- Turns the position sensor of a stage light's pan shaft. It also passes the clamp of the shaft's nut from a stop finger to a bearing.
- Datum: shaft axis, with z = 0 on the finger's face.
- Shaft: 24.96 mm, with a flat 11 mm from the axis up to z = 14.
- Bearing: inner ring 32 mm across, its face at z = 15.5. Everything outside that ring stands still.
- Bearing retainer: 42 mm bore, z = 13.5 to 15.5. Its screw heads start at z = 11.3, outside a radius of 24 mm.
- Sensor pinion: brass, 18 teeth, module 1, 20°, axis 45 mm away, teeth from z = 1 to 8.
- Loads: sensor friction on the teeth; the nut's clamp and about 100 N of hanging weight along the hub.
- Dry, indoors. 50 a year.

The pinion and the 45 mm centres fix the teeth: 2 × 45 - 18 = 72 at module 1. They only turn a sensor, so aluminium 6061 and a 5 mm face are enough against brass. The face lies wholly within the pinion's 7 mm.

The hub has to fill the 15.5 mm between finger and bearing, as it carries the clamp. A 34 mm foot, 2.5 mm high, lifts the teeth off the finger. On the other side the hub is 38 mm across, which passes the retainer's bore with 2 mm a side. Its last millimetre steps down to 30 mm, so that it touches only the inner ring.

An M4 set screw on the shaft's flat fixes the angle; the hub gives it 6.5 mm of thread.

The blank is turned and the teeth are hobbed. Foot and hub are both smaller than the 69.5 mm root circle, so the hob runs out freely at either side.

CAD program (build123d, mm):

```python
"""Pan gear. Here z = 0 is the teeth's face toward the finger, 2.5 mm above the finger's own face."""

from math import acos, cos, degrees, pi, radians, sin, tan
from build123d import *

LEAD = -0.5  # lead-in chamfer; in an outline a negative corner is a chamfer, a positive one a radius
MODULE = 1
BACKLASH = 0.1
GEAR_W = 5
PAN_GEAR_TEETH = 72
HUB_FOOT = 88
PAN_GEAR_Z = 75


def polar(r, angle):
    return r * cos(radians(angle)), r * sin(radians(angle))


def eased(points, closed=True):
    """Each corner as (start, middle of its arc or None, end)."""
    out = []
    for k, corner in enumerate(points):
        here, size = Vector(corner[:2]), corner[2] if len(corner) > 2 else 0
        if not size or not closed and k in (0, len(points) - 1):
            out.append((here, None, here))
            continue
        back, on = ((Vector(points[j % len(points)][:2]) - here).normalized() for j in (k - 1, k + 1))
        half = acos(back.dot(on)) / 2
        run = size / tan(half) if size > 0 else -size
        middle = here + (back + on).normalized() * (size / sin(half) - size) if size > 0 else None
        out.append((here + back * run, middle, here + on * run))
    return out


def outline(points):
    """A face through corners (x, y) or (x, y, radius)."""
    corners, edges = eased(points), []
    for (a, middle, b), (following, _, _) in zip(corners, corners[1:] + corners[:1]):
        if a != b:
            edges.append(Edge.make_three_point_arc(a, middle, b) if middle is not None else Edge.make_line(a, b))
        if b != following:
            edges.append(Edge.make_line(b, following))
    face = Face(Wire(edges))
    return face if face.normal_at().Z > 0 else -face


def place(point, z=(0, 0, 1), x=None):
    return Location(Plane(origin=point, x_dir=x, z_dir=z) if x else Plane(origin=point, z_dir=z))


def set_screw_hole(d, z, reach):
    """Tapped from +x into the bore."""
    with Locations(place((reach / 2, 0, z), (1, 0, 0))):
        Cylinder(d / 2, reach, mode=Mode.SUBTRACT)


def turn(profile):
    revolve(Plane.XZ * outline(profile), Axis.Z)


def tip_r(teeth, shift=0):
    return MODULE * (teeth / 2 + 1 + shift)


def cut_gear_teeth(teeth, width, shift):
    """Involute teeth of 20 degrees from z = 0, one of them on +x."""
    pitch, pressure = MODULE * teeth / 2, radians(20)
    base, root, tip = pitch * cos(pressure), pitch - (1.25 - shift) * MODULE, tip_r(teeth, shift) + 0.1
    start = max(base, root + 0.2)

    def flank(r, side):
        roll = acos(min(base / r, 1))
        half = (MODULE * (pi / 2 + 2 * shift * tan(pressure)) - BACKLASH) / (2 * pitch) + tan(pressure) - pressure - tan(roll) + roll
        return Vector(polar(r, side * (180 / teeth - degrees(half))))

    edges = [Edge.make_three_point_arc(flank(tip, -1), (tip, 0), flank(tip, 1))]
    feet = [Vector(root, side * 0.3 * MODULE) for side in (-1, 1)]
    for side, foot in zip((-1, 1), feet):
        edges += [Edge.make_three_point_arc(*(flank(r, side) for r in (start, pitch, tip))), Edge.make_line(foot, flank(start, side))]
    gap = Face(Wire(edges + [Edge.make_line(*feet)]))
    with PolarLocations(0, teeth, 180 / teeth):
        add(Solid.extrude(gap, (0, 0, width)), mode=Mode.SUBTRACT)


PAN_GEAR_HUB, PAN_GEAR_SCREW = 38, 8.5
PAN_GEAR = [(12.5, -2.5, LEAD), (17, -2.5, LEAD), (17, 0), (tip_r(PAN_GEAR_TEETH), 0), (tip_r(PAN_GEAR_TEETH), GEAR_W), (PAN_GEAR_HUB / 2, GEAR_W),
            (PAN_GEAR_HUB / 2, 12, LEAD), (15, 12), (15, HUB_FOOT - PAN_GEAR_Z), (12.5, HUB_FOOT - PAN_GEAR_Z, LEAD)]
blank = PAN_GEAR
teeth = PAN_GEAR_TEETH
width = GEAR_W
screw = 4
screw_z = PAN_GEAR_SCREW
hub = PAN_GEAR_HUB
shift = 0

with BuildPart() as part:
    turn(blank)
    cut_gear_teeth(teeth, width, shift)
    set_screw_hole(screw, screw_z, hub / 2)

result = part.part
```
